Onward wiring from a protected wall outlet leaves through this piece, which joins the neutral wires to a switched contact at 20 A, since the onward circuit may carry more than the outlet's own 15 A. Datum is the body's centre, Z from its back, in mm. A #8-32 screw with an 8.4 head lies along X at Y 19.5, Z 13 and is tightened to 1.8 N·m; it draws a clamp outwards onto 14 to 10 AWG wires running along Z at X -14.2, and a wire may also be looped under its head. The housing offers a slot from X -15.55 to -16.7, 13.2 wide about the screw, with its floor at Z 6.5, under a deck at Z 19.6, which has a pocket 4.1 wide and 0.7 deep for the contact's riveted tail. The fixed contact, with a 2.5 shank, belongs at X -5.9, Y 6.1, facing backwards from Z 18.8, and is pressed forwards with about 2 N; a plastic well fills X ±3.7, Y 9.8 to 17.2 on the way. Yearly need: 2,000,000.

Wire pressure and contact position are both settled by a single stamping in 0.8 mm brass C260, which saves a joint in the current path.

The plate is 12.8 mm wide, so the 13.2 mm slot stops it from turning with the screw, and its foot stands on the slot's floor. A 4.5 mm hole passes the screw freely. Of nine embossed ridges, 0.2 mm high, six reach under the head and bite into a wire looped there; the other three lie outside it.

From one side of the plate's top an arm bends inward with an inside radius of one thickness. A 0.8 mm relief beside its root keeps the bend from tearing into the plate. The arm is 2.9 mm wide at its narrowest, which gives 2.3 mm² and 8.6 A/mm². It runs diagonally to pass the plastic well and ends in a pad 5.4 mm wide with a 2.6 mm rivet hole.

The arm lies between Z 18.8 and 19.6, flat against the deck, so the deck backs the contact when the moving tip presses on it.

The model, in CadQuery:

```python
"""Neutral load terminal."""

import cadquery as cq

SIDES = (1, -1)  # of the screw, along Y
DECK_Z = 19.6
BAND_Y = 2.1
TERMINAL_X, TERMINAL_Y, TERMINAL_Z, TERMINAL_T = 16.5, 19.5, 13, 0.8
PLATE_Y, PLATE_FOOT_Z, PLATE_HOLE = 6.4, 6.5, 4.5
RIDGE_H = 0.2
RIDGES = [(TERMINAL_Y + s * 4.2, 8 + 2.45 * k, 2, 0.8) for s in SIDES for k in range(4)] + [(TERMINAL_Y + 0.3, 18, 1.6, 0.8)]  # y, z and sizes
ARM_T = 0.3
ARM_X = 5.9
ARM_W = 5.4
ARM_Z = 15.5
TIP_H = 1.5
TIP_HOLE = 2.6
LOAD_TIP_Y = BAND_Y + 4
FIXED_Z = ARM_Z + ARM_T + 2 * TIP_H  # underside of the pieces that carry the fixed tips


def span(middle, half):
    return middle - half, middle + half


def load_terminal():
    inner, top, (near, far) = TERMINAL_X - TERMINAL_T, FIXED_Z + TERMINAL_T, span(TERMINAL_Y, PLATE_Y)
    root, knee_z = (14.1, 17), 17
    pad_x, pad_y = span(ARM_X, ARM_W / 2), span(LOAD_TIP_Y, ARM_W / 2)
    plate = (
        cq.Workplane("YZ", origin=(inner, 0, 0))
        .polyline([(near, PLATE_FOOT_Z), (far, PLATE_FOOT_Z), (far, DECK_Z), (root[1] + 0.8, DECK_Z), (root[1] + 0.8, knee_z), (near, knee_z)])
        .close()
        .extrude(TERMINAL_T)
        .edges("|X").edges("<Z or >Y").fillet(0.5)
        .faces(">X").workplane(origin=(0, TERMINAL_Y, TERMINAL_Z)).hole(PLATE_HOLE)
    )
    # Arm to the fixed tip
    bend_x, bend_z = inner - TERMINAL_T, FIXED_Z - TERMINAL_T  # centre of the bend
    bend = (
        cq.Workplane("XZ", origin=(0, root[1], 0))
        .moveTo(inner, knee_z)
        .lineTo(TERMINAL_X, knee_z)
        .lineTo(TERMINAL_X, bend_z)
        .tangentArcPoint((bend_x, top), relative=False)
        .lineTo(13, top)
        .lineTo(13, FIXED_Z)
        .lineTo(bend_x, FIXED_Z)
        .tangentArcPoint((inner, bend_z), relative=False)
        .close()
        .extrude(root[1] - root[0])
    )
    pad = (
        cq.Workplane("XY", origin=(0, 0, FIXED_Z))
        .polyline([(13, root[0]), (11.8, root[0]), (pad_x[1], pad_y[1]), (pad_x[1], pad_y[0]), (pad_x[0], pad_y[0]), (pad_x[0], pad_y[1]),
                   (9.8, root[1]), (13, root[1])])
        .close()
        .extrude(TERMINAL_T)
        .edges("|Z").edges("not (>X or (<X and <Y))").fillet(0.6)
        .edges("|Z").edges("<X and <Y").fillet(2.5)
        .faces(">Z").workplane(origin=(ARM_X, LOAD_TIP_Y, 0)).hole(TIP_HOLE)
    )
    terminal = plate.union(bend).union(pad)
    for y, z, width, height in RIDGES:  # embossed; those under the screw's head bite into a wire that is looped there
        ridge = (
            cq.Workplane("YZ", origin=(TERMINAL_X, y, z))
            .rect(width + 2 * RIDGE_H, height + 2 * RIDGE_H)
            .extrude(RIDGE_H, taper=45)
        )
        terminal = terminal.union(ridge).cut(ridge.translate((-TERMINAL_T, 0, 0)))
    return terminal


result = load_terminal().mirror("YZ")
```
